Two lift cylinders hang by their rods from the top of a welded mast. This piece closes the mast and holds both rods. One per vehicle, 40 a year.

Datum: the mast's centre line, x sideways, and y = 0 on the line through both rods.
- Below it lies a 60 × 60 tube from x = -290 to 290, its middle at y = 2, with 3 mm end plates.
- The rods stand at x = ±327. Each has a 44 mm collar that bears from below and an M20 stud going up.
- Over each rod a folded channel in S235, 6 thick and 96 wide inside, with 8 mm inside bends and legs that reach 22 mm down from the web's underside, is welded on from x = 225 to 385. The nut sits on top of it.

Each rod pulls down with up to 22.6 kN, and its nut is tightened to 110 kN. Outdoors, wet.

The rods hang outside the tube, so this is a plate that overhangs at both ends: 770 × 80 × 12 mm in S355, laser-cut with its two holes.

The load acts 37 mm beyond the tube's end: 22.6 kN × 37 mm = 836 N m. The plate alone (80 × 12² / 6 = 1,920 mm³) would see 435 MPa and yield. Welded together with the channel above, the section has about 3,760 mm³ and runs near 222 MPa. That peak is at the tips of the channel's legs, and their S235 yields at 235 MPa: only 6% is in hand. The channel should be folded from S355MC instead, which leaves 60% and takes the 8 mm bends; plain S355 wants 10 mm or more at this thickness. The plate itself sees about 100 MPa. The weld between them is therefore part of the load path.

At 80 mm the plate fits between the channel's legs. It also leaves 8 mm or more beside the tube for a fillet weld.

The 22 mm holes pass M20 studs with some freedom for a welded mast. The collar bears at about 100 MPa under the nut's preload, which S355 takes without a hardened seat. The corners are rounded to 6 mm.

The model, in FreeCAD:

```python
"""Portal cap."""

import FreeCAD as App
import Part
from FreeCAD import Vector

CLEAR = {3: 3.4, 4: 4.5, 5: 5.5, 6: 6.6, 8: 9, 10: 11, 12: 13.5, 16: 17.5, 20: 22}  # ISO 273 medium
CAP_T = 12
PORTAL_CAP_HALF = 385
RAM_X = 327


def holes(shape, d, *spots):
    return shape.cut([Part.makeCylinder(d / 2, CAP_T, Vector(x, y, 0)) for x, y in spots])


half = PORTAL_CAP_HALF
depth = 80
ram_offset = 0

cap = Part.makeBox(2 * half, depth, CAP_T, Vector(-half, -depth / 2, 0))
corners = [e for e in cap.Edges if e.BoundBox.ZLength > CAP_T / 2]
cap = cap.makeFillet(6, corners)
cap = holes(cap, CLEAR[20], (RAM_X, ram_offset), (-RAM_X, ram_offset))

result = cap
Part.show(result)
```
